In the steering head of an aircraft's nose wheel, two sealed bearings of 35 × 62 × 14 mm share an aluminium housing; their outer rings rest against shoulders 107 mm apart, and the bore between the shoulders is 55 mm. A steel spindle of 34.98 mm runs through both. This part keeps the inner rings, 46 mm across, at their distance when the nut on the spindle clamps the whole stack with about 25 kN. The head works outdoors from frost to summer heat, and one is needed for each of 12 aircraft a year.

If this sleeve is shorter than the distance between the housing's shoulders, the nut forces the bearings against each other. So its length is 107.12 mm, 0.12 mm more than the housing's, and it is of aluminium like the housing: both grow alike with heat. The drawn length alone doesn't ensure this: at the usual ±0.3 mm on each part, the sleeve can still come out 0.6 - 0.12 = 0.48 mm short, and the nut's force then goes through the balls. Before a sleeve is finished, the distance between its own housing's shoulders must be measured, and the sleeve faced 0.10 to 0.15 mm longer than that, never less: the nut's 25 kN puts 58 MPa on it and shortens it by 58 / 69,000 × 107 = 0.09 mm, so that it ends 0.01 to 0.06 mm longer than the housing's distance. The model below has the extra length for a housing that measures exactly 107 mm.

It is turned from 6061-T6 bar, with both ends faced so that the rings stay parallel. The 36 mm bore slides over the spindle with half a millimetre of play on each side. The outside is 43 mm, which stays inside the 46 mm inner ring, so the sleeve can't rub on the seals, and leaves 6 mm to the housing.

That gives 434 mm² of section: 25 kN makes 58 MPa, well under the yield of about 275. Edges are broken by only 0.3 mm, to keep the full bearing face.

The part in build123d (millimetres):

```python
"""Steering spacer."""

from build123d import *

SERVO_REACH = 11  # from a servo's face to its arm
UPPER_DECK_Z = 600
MAIN_RIM = (102, 120, 26)
NOSE_RIM = (72, 86, 19)
LEG_TOP = 460
FORK_INSIDE = 72
SPINDLE_FOOT = (72, 12)
SPINDLE_SHOULDER = 43
SHIM = 2
BEARINGS = {"6000": (10, 26, 8, 15.1, 0.3), "6004": (20, 42, 12, 27, 0.3), "6007": (35, 62, 14, 46, 1)}  # bore, outside, width, inner ring, edge


def chain(runs, place):
    """A closed wire from runs of points: two make a line, more a Bezier curve; gaps between runs are closed by lines."""
    edges = []
    for run, following in zip(runs, runs[1:] + runs[:1]):
        points = [Vector(place(*p)) for p in run]
        if len(points) > 1:
            edges.append(Edge.make_line(*points) if len(points) == 2 else Edge.make_bezier(*points))
        start = Vector(place(*following[0]))
        if (start - points[-1]).length > 1e-6:
            edges.append(Edge.make_line(points[-1], start))
    return Wire(edges)


def flat(runs):
    """The face inside such runs, for a sketch."""
    face = Face(chain(runs, lambda a, b: (a, b, 0)))
    return face if face.normal_at().Z > 0 else -face


def ring_profile(inside, outside, length, edge=0.5):
    """(radius, z) corners of a bush with all four edges chamfered."""
    a, b = inside / 2, outside / 2
    return [(a + edge, 0), (b - edge, 0), (b, edge), (b, length - edge), (b - edge, length), (a + edge, length), (a, length - edge), (a, edge)]


HUBS = {"main": (MAIN_RIM, "6004", 25, 5), "nose": (NOSE_RIM, "6000", 17, 4)}  # rim, bearing, length of the boss, screw
SPACER_EDGE = 0.3
SPACERS = {  # bore, outside, length
    "main": (20.3, 25, 2 * (HUBS["main"][2] - BEARINGS["6004"][2])),
    "nose": (10.2, 14.5, 2 * (HUBS["nose"][2] - BEARINGS["6000"][2])),
    "fork": (10.2, 14.5, FORK_INSIDE / 2 - HUBS["nose"][2]),
}
TILLER_Z = UPPER_DECK_Z + SERVO_REACH
HOUSING_Z = (LEG_TOP + SPINDLE_FOOT[1] + 2, TILLER_Z - SHIM)
STEERING_SQUEEZE = 0.12  # the nut takes 0.09 of it; face each spacer 0.10 to 0.15 longer than its own housing measures between the shoulders
SPACERS["steering"] = (36, SPINDLE_SHOULDER, HOUSING_Z[1] - HOUSING_Z[0] - 2 * BEARINGS["6007"][2] + STEERING_SQUEEZE)
profile = ring_profile(*SPACERS["steering"], SPACER_EDGE)

with BuildPart() as piece:
    with BuildSketch(Plane.XZ):
        add(flat([[p] for p in profile]))
    revolve(axis=Axis.Z)

result = piece.part
```
